- Closes a vacuum drying oven's round chamber and holds its window.
- Datum: chamber axis, at the flange's stop pads.
- Flange: seal cord on a 238 mm circle, 1.2 mm proud; four 8 mm pads at 137 mm radius, ±4.4° and ±120° from the clamp.
- Hinge: upright 9.95 mm pin, 153 mm left, 10 mm forward. Its head, 12 mm across flats, turns with the door. The block's top, with a 1 mm washer, is 24 mm below the axis; its front is 8 mm before the pin. Float 0.5 mm outward, 0.3 mm inward; stop at 106°.
- Clamp: M10 bolt, 133 mm right, swings in sideways.
- Window: 166 x 12 mm glass between gaskets set to 2.3 mm. A 203 mm ring takes 4.6 mm of this stack; five M5 screws on a 185 mm circle. View at least 125 mm.
- Loads: vacuum 4.4 kN; 100 N down at the open door's free edge.
- 85 °C, water vapour.
- 200 yearly; simple casting tools only.

Disc, hinge lug and heel are one A356 sand casting. A simple pattern with 1.5° draft suits 200 a year, and steel would hang nearly three times the weight on the hinge. The sealing face and window seat are turned, and stay bare when the rest is powder-coated. So do the pin's slot, the groove for its head, the thrust washer's seat and the M5 threads, which are masked: powder only 0.06 mm thick would narrow the slot by 0.12 mm, and the pin has 0.05 mm of play.

The 290 mm disc covers the pads, which reach 141 mm radius. The two at ±120° each carry a third of the vacuum load: 4,400 / (3 x 50) = 29 MPa.

The lug's slot is 10 mm wide and 10.8 mm long through the door's thickness, so the door floats but barely sags. Over 46 mm of pin, its 0.05 mm of play adds 0.05 / 46 x 298 = 0.3 mm to the free edge's sag. A 12.2 mm groove turns the pin by its head, and the heel is slanted to lie flat on the block at 106°.

The clamp slot is 12 mm wide and clears the bolt by 0.7 mm at its root. A recess, 167 x 12 mm, leaves 0.5 mm round the glass and an 11 mm thick ledge round the 145 mm opening. The M5 holes are blind, so they cannot leak.

The part in OpenSCAD (millimetres):

```openscad
// Door.

$fn = 96;
FN_LARGE = 240;  // for the door's own diameters
eps = 0.01;

M5 = [5, 0.8];
M10 = [10, 1.5];
RUN_OUT = 2.5;
EDGE = 0.5;
DRAFT = 1.5;
DOOR_D = 290;
DOOR_T = 20;
DOOR_EDGE = 4;
PAD_H = 3;
WINDOW_D = 145;
RETAINER_D = 203;
RETAINER_SCREWS = [185 / 2, 5, 42];  // radius, count, first angle
RETAINER_TAP = 11;
RECESS_D = 167;
DOOR_RECESS = 12;
HINGE_R = 153;
LUG_W = 20;
LUG_H = 51;
LUG_T = 22;
LUG_SEAT = 23;
OIL_HOLE_D = 4;
OIL_HOLE_Z = -5;
BLOCK_NOSE = 8;
PIN_HOLE = 10;
PIN_HEAD_D = 14;
PIN_HEAD_AF = 12;
// the lug's slot lets the door reach its stops, and holds the hinge side on the seal against the clamp
FLOAT_OUT = 0.5;
FLOAT_IN = 0.3;
DOOR_OPEN = 106;
HEEL_FROM = 9.7;
HEEL_L = 17;
CLAMP_R = 133;
FORK_W = 12;
FORK_PLAY = 0.7;  // between the bolt and the fork's root


module rod(d, z0, z1) {
    translate([0, 0, min(z0, z1)])
        cylinder(d = d, h = abs(z1 - z0));
}

// A blind tapped hole from z = mouth, downward.
module tapped(thread, mouth, depth) {
    rod(thread[0], mouth - depth, mouth + eps);
    rod(thread[0] - thread[1], mouth - depth - RUN_OUT, mouth + eps);
}

// A round boss with drafted side and rounded top edge; r is at its foot.
module drafted_boss(r, h) {
    steps = 16;
    inset = (h - DOOR_EDGE) * tan(DRAFT) + DOOR_EDGE / cos(DRAFT);
    rotate_extrude()
        polygon(concat(
            [[0, 0], [r, 0]],
            [for (i = [0 : steps])
                let (a = DRAFT + i * (90 - DRAFT) / steps)
                [r - inset + DOOR_EDGE * cos(a), h - DOOR_EDGE + DOOR_EDGE * sin(a)]],
            [[0, h]]
        ));
}

module drafted_block(w, l, h) {
    shrink = 2 * h * tan(DRAFT);
    linear_extrude(height = h, scale = [(w - shrink) / w, (l - shrink) / l])
        square([w, l], center = true);
}

// The retainer's pad, with a fillet at its foot.
module pad(fillet = 2) {
    steps = 8;
    foot = RETAINER_D / 2 + 0.2;
    lean = atan(0.2 / PAD_H);
    x = foot - fillet * tan(lean) + fillet / cos(lean);
    rotate_extrude($fn = FN_LARGE)
        polygon(concat(
            [[0, DOOR_T - 1], [x, DOOR_T - 1]],
            [for (i = [0 : steps])
                let (a = 270 - i * (90 - lean) / steps)
                [x + fillet * cos(a), DOOR_T + fillet + fillet * sin(a)]],
            [[RETAINER_D / 2, DOOR_T + PAD_H], [0, DOOR_T + PAD_H]]
        ));
}

module lug() {
    r = DOOR_EDGE + 1;
    translate([1 - HINGE_R, 0, 0])
        hull()
            for (x = [-1, 1], y = [-1, 1])
                translate([x * (LUG_W / 2 - r), y * (LUG_H / 2 - r), 0])
                    drafted_boss(r, LUG_T);
}

// lies flat on the hinge block when the door is wide open
module heel() {
    intersection() {
        translate([HEEL_FROM - HINGE_R + LUG_W / 4, -LUG_SEAT, 0])
            drafted_block(LUG_W / 2, 2 * HEEL_L, DOOR_T - EDGE);
        translate([-HINGE_R, 0, DOOR_T / 2])
            rotate([0, DOOR_OPEN, 0])
                translate([-50, -50, BLOCK_NOSE - eps])
                    cube(100);
    }
}

module door_casting() {
    drafted_boss(DOOR_D / 2, DOOR_T, $fn = FN_LARGE);
    pad();
    translate([-DOOR_D / 2, 0, 0])
        drafted_block(LUG_W, LUG_H - 2, DOOR_T - 1);  // the lug's neck
    lug();
    heel();
}

// takes the swing bolt
module door_fork() {
    translate([CLAMP_R - M10[0] / 2 - FORK_PLAY, 0])
        hull()
            for (x = [FORK_W / 2, 30 - FORK_W / 2])
                translate([x, 0])
                    circle(d = FORK_W);
}

// about the hinge pin, with y toward the user
module lug_slot() {
    hull()
        for (y = [-FLOAT_OUT, FLOAT_IN])
            translate([0, y])
                circle(d = PIN_HOLE);
}

module head_seat() {
    r = 4.5;
    h = LUG_T + 2;
    translate([0, PIN_HEAD_D / 2 + 1 - h / 2])
        offset(r = r)
            square([PIN_HEAD_AF + 0.2 - 2 * r, h - 2 * r], center = true);
}

module washer_slab() {
    translate([-LUG_W / 2, -LUG_T, LUG_SEAT])
        cube([LUG_W, 2 * LUG_T, LUG_H - LUG_SEAT]);
}

// z along the hinge pin, y toward the user
module at_hinge() {
    translate([-HINGE_R, 0, DOOR_T / 2])
        rotate([90, 0, 0])
            children();
}

difference() {
    door_casting();
    rod(WINDOW_D, -eps, DOOR_T, $fn = FN_LARGE);
    rod(RECESS_D, DOOR_T + PAD_H - DOOR_RECESS, DOOR_T + PAD_H + eps, $fn = FN_LARGE);
    for (i = [0 : RETAINER_SCREWS[1] - 1])
        rotate([0, 0, RETAINER_SCREWS[2] + i * 360 / RETAINER_SCREWS[1]])
            translate([RETAINER_SCREWS[0], 0, 0])
                tapped(M5, DOOR_T + PAD_H, RETAINER_TAP);
    translate([0, 0, -eps])
        linear_extrude(height = DOOR_T + 2 * eps)
            door_fork();
    at_hinge() {
        translate([0, 0, -LUG_H])
            linear_extrude(height = 2 * LUG_H)
                lug_slot();
        translate([0, 0, -LUG_SEAT - LUG_H])
            linear_extrude(height = LUG_H)
                head_seat();
        // seat for the thrust washer
        translate([-0.5, 0, 0])
            washer_slab();
        // faced up to the heel, to clear the block when wide open
        rotate([0, 0, 90 - DOOR_OPEN])
            translate([BLOCK_NOSE - LUG_W / 2, 0, 0])
                washer_slab();
    }
    translate([-HINGE_R, OIL_HOLE_Z, 0])
        rod(OIL_HOLE_D, DOOR_T / 2, LUG_T + eps);
}
```
